The drive wheels of an indoor robot sit on a frame that hinges beneath its chassis. One of these parts on each side carries the hinge.

Datum: the chassis' underside, directly above the outer face of the frame's ear; x outward, millimetres.

- Hinge axis along x, 42 below the datum.
- Bush: pressed in, seat 12 across, flange 18 across and 1 thick toward the ear, with 0.5 play between them.
- Chassis threads: two M6 at x 25.5, 12 ahead of and behind the axis.
- The folded frame's width scatters by about 1 mm a side, and the play must still be right.
- Load: 150 N fore and aft from the tyres' thrust, and up to 200 N sideways when they scrub.
- Keep at least 25 clear of the floor, which lies 90 below the datum.
- The same part should serve left and right. 2,000 a year.

Sideways scrub decides the thickness: 200 N at 42 mm makes 8,400 N mm at the foot. A section 44 wide and 5 thick has 183 mm³, so the stress is 46 MPa, low for S235. The fore-and-aft load acts along the leg's wide face and matters less.

An angle bracket, laser-cut and folded once, gives a foot for the two screws and a leg for the bush. The bush's hole is reamed after folding, then the part is zinc plated.

The frame's width varies, so the foot has slots with 3 mm of adjustment along x. The fitter slides the bracket up to the ear, sets the play and tightens. The leg's inner face lies 1.5 mm from the ear, for the bush's flange and the play. The leg ends 13 mm below the axis, 35 mm above the floor. The part is symmetrical fore and aft, so turning it round makes the other side.

The model, in build123d:

```python
"""Swing hanger. Its origin lies on the chassis' underside, above the leg's inner face. It is set against the frame in its slots."""

import math
from build123d import *

CHASSIS_T = 10
CHASSIS_TOP = 100
SWING_Z = 48
SWING_BUSH = (12, 9, 18, 1)
HANGER_T, HANGER_W, HANGER_FOOT, HANGER_BOLTS, HANGER_SET, EAR_R = 5, 44, 36, [(24, -12), (24, 12)], 3, 13
CLEAR = {3: 3.4, 4: 4.5, 5: 5.5, 6: 6.6, 8: 9}
X, Y, Z = Vector(1, 0, 0), Vector(0, 1, 0), Vector(0, 0, 1)
CHASSIS_Z = CHASSIS_TOP - CHASSIS_T


def facing(point, way):
    """The place at point whose z axis points along way."""
    way = Vector(way)
    return Plane(point, x_dir=Y if abs(way.X) > 0.999 else (X - way * way.dot(X)), z_dir=way).location


def rod(point, way, d, length, draft=0):
    """A round pin or boss from point along way, growing by its draft."""
    plane = Plane(facing(point, way))
    if not draft:
        return Solid.make_cylinder(d / 2, length, plane)
    return Solid.make_cone(d / 2, d / 2 + length * math.tan(math.radians(draft)), length, plane)


def flange(root, out, up, width, height, t, r=0):
    """A right-angle bend of inside radius t, and its leg. root: the middle of the sheet's edge on the inside of the bend; height counts from there."""
    out, up = Vector(out), Vector(up)
    with BuildPart() as leg:
        with BuildSketch(Plane(root, x_dir=out, z_dir=out.cross(up))):
            with Locations((0, t)):
                Circle(2 * t)
                Circle(t, mode=Mode.SUBTRACT)
                Rectangle(2 * t, 2 * t, align=(Align.MIN, Align.MAX), mode=Mode.INTERSECT)
        extrude(amount=width / 2, both=True)
        if height > t:
            with BuildSketch(Plane(Vector(root) + (out + up) * t, x_dir=up.cross(out), z_dir=out)) as face:
                Rectangle(width, height - t, align=(Align.CENTER, Align.MIN))
                if r:
                    fillet(face.vertices().group_by(Axis.Y)[-1], r)
            extrude(amount=t)
    return leg.part


t, pivot = HANGER_T, SWING_Z - CHASSIS_Z
with BuildPart() as hanger:
    with BuildSketch() as foot:
        with Locations((2 * t, 0)):
            Rectangle(HANGER_FOOT - 2 * t, HANGER_W, align=(Align.MIN, Align.CENTER))
        fillet(foot.vertices().group_by(Axis.X)[-1], 4)
        with Locations(*HANGER_BOLTS):
            SlotCenterToCenter(HANGER_SET, CLEAR[6], mode=Mode.SUBTRACT)
    extrude(amount=-t)
    add(flange((2 * t, 0, -t), -X, -Z, HANGER_W, EAR_R - pivot - t, t, EAR_R))
    add(rod((0, 0, pivot), X, SWING_BUSH[0], t), mode=Mode.SUBTRACT)

result = hanger.part
```
